A small rack holds two cylinders of liquid precursor above a spill trough, inside an extracted gas bay. This part forms either end of the rack: two per unit, 120 a year.

Datum: shelf level, at the middle of the rack's width, on the plane where the trough ends.

- The trough is 56 mm wide. Its underside is 5 mm above the shelf and its low front lip reaches 30 mm. This part closes its end, and the joint must hold liquid.
- A valve panel between the two ends spans 210 to 243 mm above the shelf.
- Two M5 threads in the shelf lie 13 mm outside the trough's end, 14 mm to either side of the middle. They are reached from above.
- Frame members come down to 250 mm above the shelf.
- Load: two filled cylinders, estimated at 1 kg each, and four hand valves.
- Spilt precursor may wet the part.

This end plate is both a leg of the rack and a wall of its trough. I make it from one piece of 2 mm stainless steel 304, which stands up to spills better than painted steel and can be welded to trough and panel.

The wall is 56 mm wide, like the trough, and 243 mm high, level with the top of the valve panel. It has no holes, so spilt liquid can leave only over the trough's lip.

The foot is folded outward by 22 mm. There its two 5.5 mm holes are open to a screwdriver from above, and the screws do not pierce the trough. The bend's outer radius is 4 mm, so the wall is flat from 4 mm up. The trough starts at 5 mm and meets a flat face, which allows a tight weld.

The holes lie evenly about the middle, so the same piece turned round fits the other end. The rack is passivated once it is welded.

CAD program (CadQuery, mm):

```python
"""Rack cheek."""

import cadquery as cq

SIDES = (-1, 1)
CLEAR = {3: 3.4, 4: 4.5, 5: 5.5, 6: 6.6, 16: 17.5}
RACK_W = 56
RACK_L = 200
RACK_H = 243
RACK_T = 2
RACK_FOOT, RACK_SCREWS = 22, (28, 226)

across, apart = RACK_SCREWS

# inner bend radius RACK_T, outer 2 * RACK_T
cheek = (
    cq.Workplane("YZ")
    .moveTo(0, RACK_H)
    .lineTo(0, 2 * RACK_T)
    .tangentArcPoint((2 * RACK_T, 0), relative=False)
    .lineTo(RACK_FOOT, 0)
    .lineTo(RACK_FOOT, RACK_T)
    .lineTo(2 * RACK_T, RACK_T)
    .tangentArcPoint((RACK_T, 2 * RACK_T), relative=False)
    .lineTo(RACK_T, RACK_H)
    .close()
    .extrude(RACK_W / 2, both=True)
)

holes = (
    cq.Workplane("XY")
    .pushPoints([(s * across / 2, (apart - RACK_L) / 2) for s in SIDES])
    .circle(CLEAR[5] / 2)
    .extrude(RACK_T)
)

result = cheek.cut(holes)
```
